Three feet on each side of a walking robot ride on cams, stacked at 5.2 mm pitch on two parallel 4 mm shafts 26 mm apart. Each shaft has one flat, 3.5 mm across to the far side. The first layer's cam, designed separately, has its lobe in line with the flat and a hub that keeps it 0.8 mm from the middle one; the middle and outer layers need lobes 120° to either side of it, all with 5 mm throw. That makes 16 places a year for the two layers. Each cam turns in an 18.5 mm hole in a 4.6 mm thick plastic foot at up to 416 rpm, carrying about 3 N. A jammed foot can bring 0.18 N m onto one cam. Cams of neighbouring layers on the two shafts overlap as they pass and must not rub.

A lobe 120° to one side of the flat becomes 120° to the other when the cam is turned over, so one part serves both layers.

The disc is 18.2 mm across, 0.3 mm smaller than the foot's hole, and leaves 1.6 mm of wall between grease groove and bore at the thin side. It is 4.4 mm thick. A 7 mm hub stands 0.4 mm proud on one face; the two hubs meet and keep the layers 0.8 mm apart.

PETG is printed and the D bore broached for a close fit on the shaft. A small V groove round the rim holds grease, since dry plastic on plastic would bind.

Walking at about 0.02 N m puts some 8 MPa on the edge of the bore's flat. At 0.18 N m it is 3 × 180/(4.2 × 1.32²) = 74 MPa, more than PETG bears. A long stall on one jammed foot can therefore ruin the cam, which is cheap to reprint.

The model, in CadQuery:

```python
"""Phased cam. Lobe 120 degrees from the flat: the middle cam, and turned over, the outer one. Their hubs meet."""

import math
import cadquery as cq

LEAD_IN = 0.4
THROW = 5
LOBES = (270, 150, 30)  # inner, middle and outer layer: degrees round the shaft, whose flat is in line with the first
CAM_D, CAM_T = 18.2, 4.4
CAM_GAP, CAM_HUB_D = 0.8, 7  # hubs part the layers, since the cams of the two shafts overlap as they pass
GREASE_GROOVE = 0.5  # round each cam, packed with PTFE grease: run dry, the feet would bind
CAM_PLAY = 0.05  # on the D shaft
SHAFT_D, SHAFT_FLAT = 4, 0.5


def d_section(plane, across, flat_toward):
    """Section of a 4 mm D shaft, or of the bore that takes it."""
    r = across / 2
    flat = r - SHAFT_FLAT
    half_chord = math.sqrt(r**2 - flat**2)
    return (
        plane.transformed(rotate=(0, 0, flat_toward))
        .moveTo(flat, half_chord)
        .threePointArc((-r, 0), (flat, -half_chord))
        .close()
    )


flat_toward = LOBES[0] - LOBES[1]
hub = CAM_GAP / 2

bore = SHAFT_D + CAM_PLAY
groove = (
    cq.Workplane("XZ")
    .center(THROW + CAM_D / 2, 0)
    .polygon(4, 2 * GREASE_GROOVE)
    .revolve(360, (-CAM_D / 2, 0), (-CAM_D / 2, 1))
)
disc = (
    cq.Workplane("XY")
    .center(THROW, 0)
    .cylinder(CAM_T, CAM_D / 2)
    .edges("%CIRCLE")
    .chamfer(LEAD_IN)
    .cut(groove)
    .union(cq.Workplane("XY", origin=(0, 0, -CAM_T / 2)).circle(CAM_HUB_D / 2).extrude(-hub))
    .cut(d_section(cq.Workplane("XY", origin=(0, 0, -CAM_T)), bore, flat_toward).extrude(2 * CAM_T))
)
disc = (
    disc.edges()
    .filter(
        lambda e: abs(e.Center().z) > 1
        and math.hypot(e.positionAt(0.5).x, e.positionAt(0.5).y) < bore / 2 + 0.1
    )
    .chamfer(0.3)
)

result = disc
```
